Three downward-looking infrared sensors keep a floor robot from driving off stairs, and each needs a cover against dust and splashes, 17 mm above the floor. The cover closes the end of a black hood of 17.7 × 6.7 mm. From the hood's centre, its two light openings of 4 × 4 mm begin 1.8 mm to either side. Hood and cover stand in a pocket of 18.2 × 7.2 mm with 1.6 mm corners. The cover should look dark but pass infrared, and it carries no load beyond wiping. At three per robot, 150,000 are needed a year.

Nothing here asks for a curve, a step or a rib, so a flat pane will do. It is cut from dark, infrared-clear PC sheet on a steel-rule die, which saves a polished mould.

The pane is 17.7 × 6.7 mm, flush with the hood's end, and leaves 0.25 mm to the pocket on every side. Its corners are rounded to 1.3 mm to suit the pocket.

Around the two openings the hood offers 3 mm of glue land at each end, 3.6 mm in the middle and 1.3 mm along the sides. Glue can hold the pane there without reaching the light's path. A thickness of 1.0 mm is enough for a pane that spans only 4 mm over each opening.

The model, in build123d:

```python
"""Cliff window."""

from build123d import *

CLIFF_SIZE = (18.0, 7.0)
PANE_T = 1.0


def polygon(points, r=0):
    area = sum(a[0] * b[1] - a[1] * b[0] for a, b in zip(points, [*points[1:], points[0]]))
    with BuildSketch() as s:
        Polygon(*(points if area > 0 else points[::-1]), align=None)
        if r:
            fillet(s.vertices(), r)
    return s.sketch


def rect(x0, x1, y0, y1, r=0):
    return polygon([(x0, y0), (x1, y0), (x1, y1), (x0, y1)], r)


def oblong(x, y, w, h, r=0):
    return rect(x - w / 2, x + w / 2, y - h / 2, y + h / 2, r)


with BuildPart() as window:
    extrude(oblong(0, 0, CLIFF_SIZE[0] - 0.3, CLIFF_SIZE[1] - 0.3, 1.3), PANE_T)

result = window.part
```
